- Shows the user how deep a notch is set, from 0 to 150 mm, read where a guide's straight edge crosses it.
- Lies in a round-ended recess in a steel table: 180.5 x 13.5 mm, 2.2 mm deep.
- Held by two 2 mm drive pins, 166 mm apart, with heads 1.2 mm high.
- Sheet metal slides over the table all day and must not touch scale or pins.
- One is used on the left and one on the right, with zero at opposite ends.
- Oil and wiping; 2,000 a year.

Under the sliding sheet there are 2.2 mm, of which the pin heads take 1.2. A strip 0.76 mm thick brings the total to 1.96 mm, so everything stays below the surface.

Aluminium 5052 does not rust in the recess and engraves cleanly. The laser marks the lines and cuts the outline in the same clamping, so marks and pin holes agree. The strip is 180 x 13 mm, 0.5 mm under the recess each way, with 2.3 mm holes for the pins.

There are 151 marks at 1 mm: 4 mm long, with 6 mm at the fives and 8 mm at the tens. They are cut 0.3 mm deep, so wiping does not remove them. The marks are centred between the holes and carry no numbers, so the same strip reads from either end. The user has to count the tens.

The part in build123d (millimetres):

```python
"""Scale."""

from build123d import *

TAG_HOLE = 2.3
SCALE_L = 180
SCALE_W = 13
SCALE_T = 0.76
SCALE_READS = 150
SCALE_PINS = 166


def ticks():
    """Place and length of each millimetre mark."""
    return [(k - SCALE_READS / 2, 8 if k % 10 == 0 else 6 if k % 5 == 0 else 4) for k in range(SCALE_READS + 1)]


with BuildPart() as rule:
    with BuildSketch():
        SlotOverall(SCALE_L, SCALE_W)
        with GridLocations(SCALE_PINS, 0, 2, 1):
            Circle(TAG_HOLE / 2, mode=Mode.SUBTRACT)
    extrude(amount=SCALE_T)
    with BuildSketch(Plane.XY.offset(SCALE_T)):
        for length in (4, 6, 8):
            with Locations([(x, SCALE_W / 2 - 1) for x, mark in ticks() if mark == length]):
                Rectangle(0.15, length, align=(Align.CENTER, Align.MAX))
    extrude(amount=-0.3, mode=Mode.SUBTRACT)

result = rule.part
```
